Please design the cover over the lower bend of a chip conveyor. It keeps hands off the moving belt and splashes inside, and a fitter takes it off to work on the bend. As a guard, it may come off only with a tool.

It lies on the upper edges of two side walls, 3 thick and 424 apart over their outsides. These edges slope down at 26.5°. Measured in mm down the slope from their upper corner, the next cover ends just above zero, and the hopper's front wall stands across at 271.

Outside each wall is a block 20 square with an M6 thread, its top level with the wall's edge. The threads are 178 down the slope and 222 to either side of the middle.

The conveyor works two shifts a day with emulsion. We make 200 a year.

A cover that comes off for service should be light and quick to place, so this one is S235 sheet, 2 thick, laser-cut, bent and painted. Two screws hold it.

The sheet starts 2 below the upper corner and ends at 270, just short of the hopper's wall. Along its upper part both sides are folded down over the walls by 14. The folds have 2 of play on each side: they find the walls as the cover is put on, keep it from shifting sideways, stiffen the sheet and turn splashes back.

At 178 an ear, 28 wide, reaches out over each threaded block. Its hole of 7 gives an M6 screw 1 of play for welding errors. The screws need a spanner, as those of a fixed guard must. They must also stay on the cover or on the machine when it is taken off (Machinery Directive 2006/42/EC, Annex I, 1.4.2.1), and plain screws would both come loose from holes of 7. So each screw is 16 long and carries a retaining washer under the ear, 12 wide and 1.5 thick, set 8 below the head. The blocks' designer is asked for a recess for it in each top, 14 wide and 8 deep.

That leaves 16 - 2 - 8 = 6 in the thread. The washer lets the screw rise by 8 - 2 = 6, so it comes out of the thread while the cover lies still. In a recess just deep enough for the washer, the screws would have to lift the cover by nearly 6 along their axes. That would bring it 6 × tan 26.5° = 3 nearer the hopper's upright wall, and it has only 1 there. The screws' heads have a flange 14 wide, as a plain head, 10 across, could dish the ear into the recess.

The folds stop 6 before the ears. That gap lets the sides bend down while the ears stay flat, without tearing between them.

The part in FreeCAD (millimetres):

```python
"""Foot cover. Comes off for work on the lower bend: folded down over the walls, with an ear for a screw on each side."""

import FreeCAD as App
import Part
from FreeCAD import Vector

CORNER_R = 3
HALF = 212  # half of the width outside
COVER_T, COVER_HALF, COVER_HOLE = 2, HALF - 2, 7
FOOT_COVER_L, FOOT_COVER_SKIRT, FOOT_COVER_EAR, EAR_W, COVER_LUG = 270, 14, 178, 28, 20
SIDES = (1, -1)  # near, far


def block(x, y, z):
    return Part.makeBox(x[1] - x[0], y[1] - y[0], z[1] - z[0], Vector(x[0], y[0], z[0]))


def hood(half, y, z, radius):
    """A block with its top edges rounded along both sides."""
    body = block((-half, half), y, z)
    edges = [e for e in body.Edges
             if abs(e.CenterOfMass.z - z[1]) < 1e-6 and abs(abs(e.CenterOfMass.x) - half) < 1e-6]
    return body.makeFillet(radius, edges)


outer, ear = HALF + 2 * COVER_T, (FOOT_COVER_EAR - EAR_W / 2, FOOT_COVER_EAR + EAR_W / 2)

# folded sheet: the inside radius of the bends is one thickness
skirt_y = (COVER_T, ear[0] - 3 * COVER_T)
skirt = hood(outer, skirt_y, (-FOOT_COVER_SKIRT, COVER_T), 2 * COVER_T)
skirt = skirt.cut(hood(outer - COVER_T, skirt_y, (-FOOT_COVER_SKIRT, 0), COVER_T))

sheet = block((-COVER_HALF, COVER_HALF), (COVER_T, FOOT_COVER_L), (0, COVER_T))

ears = block((-HALF - COVER_LUG, HALF + COVER_LUG), ear, (0, COVER_T))
ears = ears.makeFillet(CORNER_R, [e for e in ears.Edges if e.BoundBox.ZLength > COVER_T / 2])

cover = skirt.multiFuse([sheet, ears])
for side in SIDES:  # M6 screws, kept in the ears by retaining washers
    place = Vector(side * (HALF + COVER_LUG / 2), FOOT_COVER_EAR, -1)
    cover = cover.cut(Part.makeCylinder(COVER_HOLE / 2, COVER_T + 2, place))

result = cover.removeSplitter()
Part.show(result)
```
